- A bridge over the outlet chute of a vibrating cap feeder. Three of them hold a long strip above the caps, so that the caps can't climb.
- Datum: the chute's floor. Its two stainless side walls are 2 mm thick and 25 mm high, with outer faces 47 mm apart.
- The strip lies along the middle on the level of the walls' tops: 16 mm wide, 4 mm thick, with an M4 thread under each bridge. Its screws go in from above, and once they are out it slides out endways.
- The caps need all the room between the walls.
- The feeder swings 1.4 mm each way at 55 Hz here. Each bridge carries about 0.06 kg of strip, so 10 N back and forth.
- Made for 100 feeders a year, 300 pieces.

Nothing may reach into the chute, so the bridge goes over it and down outside both walls. I fold it as a U from 2 mm stainless 304, which welds to the walls.

It is 14 mm wide and 47.1 mm clear inside, so it slips over the walls with 0.05 mm on each side, close enough to weld. The legs end 1 mm above the chute's floor. They lap the walls over 24 mm, which leaves only a short piece free to shake under the 10 N.

The top's underside is 29 mm up, resting on the strip, and one 4.5 mm hole takes the M4 screw from above.

The inner bend radius is 4 mm. The curve therefore begins 25 mm up, exactly at the walls' top edge, so the corner doesn't ride on them.

The model, in build123d:

```python
"""Outlet strap."""

from functools import cache
from build123d import *

RIGHT, BACK, UP = Vector(1, 0, 0), Vector(0, 1, 0), Vector(0, 0, 1)
FRONT = -BACK
CUT = Mode.SUBTRACT
CLEAR = {3: 3.4, 4: 4.5, 5: 5.5, 6: 6.6, 8: 9, 10: 11, 12: 13.5}  # clearance holes, ISO 273 medium
BOWL_T = 2
SEAM = 0.1
OUTLET = (43, 25)
OUTLET_COVER = (16, 4)  # a strip over the caps; jams are cleared through the gaps beside it


def facing(at, way, across=None):
    """A place whose z points this way."""
    way = Vector(way)
    return Location(Plane(origin=at, x_dir=across or (BACK if abs(way.X) > 0.999 else RIGHT - way * way.X), z_dir=way))


def bosses(points, way, d, length, mode=Mode.ADD):
    with Locations(*[facing(p, way) for p in points]):
        Cylinder(d / 2, length, align=(Align.CENTER, Align.CENTER, Align.MIN), mode=mode)


def holes(points, way, d, depth):
    """Holes into a face that looks this way."""
    bosses(points, -Vector(way), d, depth, CUT)


def channel(width, depth, t, r):
    """Section of a sheet folded to a U, its back on y = 0."""
    with BuildSketch() as section:
        with Locations((0, depth)):
            RectangleRounded(width, 2 * depth, r + t)
            RectangleRounded(width - 2 * t, 2 * (depth - t), r, mode=CUT)
        Rectangle(width, depth, align=(Align.CENTER, Align.MIN), mode=Mode.INTERSECT)
    return section.sketch


STRAP_TOP = OUTLET[1] + OUTLET_COVER[1] + BOWL_T


@cache
def make_outlet_strap():
    with BuildPart() as strap:
        extrude(facing((0, 0, STRAP_TOP), RIGHT, FRONT) * channel(OUTLET[0] + 4 * BOWL_T + SEAM, STRAP_TOP - 1, BOWL_T, 2 * BOWL_T), amount=7, both=True)
        holes([UP * STRAP_TOP], UP, CLEAR[4], BOWL_T)
    return strap.part


result = make_outlet_strap()
```
